- Two of these join the plates of a small gear movement in a pressure gauge. They also stop its toothed sector at both ends of its travel.
- The plates are 1.2 mm thick, with 2 mm holes, and their inner faces must stand 8 mm apart. The shafts between them have 0.4 mm of end play in all.
- Each pillar's centre is 16.59 mm from the sector's axis. The sector's straight side, which points at that axis, must come to rest 1.75 mm from the pillar's centre. The sector drives the pointer at 12:1, and one ton on the dial is 3.4° of pointer.
- A bronze hairspring is soldered round one of them.
- The dial lies 2.1 mm in front of the front plate.
- At rest the sector presses with 0.03 N mm x 12 / 16.5 mm = 0.02 N. It also knocks lightly when pressure drops.
- Glycol, -10 to +50 °C. Make 40,000 a year.

Spacing and stopping set the two sizes that matter. The body is 8 mm long between its shoulders, which keeps the shafts' end play. It is 3.5 mm in diameter, so the sector rests 1.75 mm from its centre. On that diameter, 0.1 mm more would move the stop by 0.05 / 16.5 rad at the sector, or 2.1° at the pointer, about 0.6 t.

At 40,000 a year the pillar is turned from rod on an automatic lathe, which leaves its shoulders square. Cold heading would have to extrude the tenons from 3.5 to 1.9 mm. That takes off 70% of the section and leaves them too hard to stake unless they are annealed. Brass C260 turns less freely than leaded brass, but it is ductile enough for staking, and it takes soft solder where the hairspring is fixed.

The tenons are 1.9 mm, an easy fit in the 2 mm holes. That play lets a pillar be staked 0.05 mm to one side, which moves the stop by up to the same 0.6 t. Either shift is taken up when the gauge is calibrated, by bending the sector's link, so the diameter needs no more than the lathe's usual tolerance. Staking spreads each end to a head 3 mm across and 0.6 mm high, which overlaps the plate by 0.5 mm all round. In front, that head stays 1.5 mm behind the dial.

The part in CadQuery (millimetres):

```python
"""Pillar. As staked at both ends."""

import cadquery as cq

PLATE_T = 1.2
PLATE_GAP = 8
PILLAR_D = 3.5
TENON_D = 2
STAKE_D, STAKE_H, STAKE_PLAY = 3, 0.6, 0.1

tenon = cq.Workplane("XY").cylinder(PLATE_GAP + 2 * PLATE_T, (TENON_D - STAKE_PLAY) / 2)
stakes = (
    cq.Workplane("XY")
    .pushPoints([(0, 0, side * (PLATE_GAP / 2 + PLATE_T + STAKE_H / 2)) for side in (-1, 1)])
    .cylinder(STAKE_H, STAKE_D / 2)
)

pillar = (
    cq.Workplane("XY")
    .cylinder(PLATE_GAP, PILLAR_D / 2)
    .union(tenon)
    .union(stakes)
    .edges("<Z or >Z")
    .fillet(STAKE_H / 2)
)

result = pillar
```
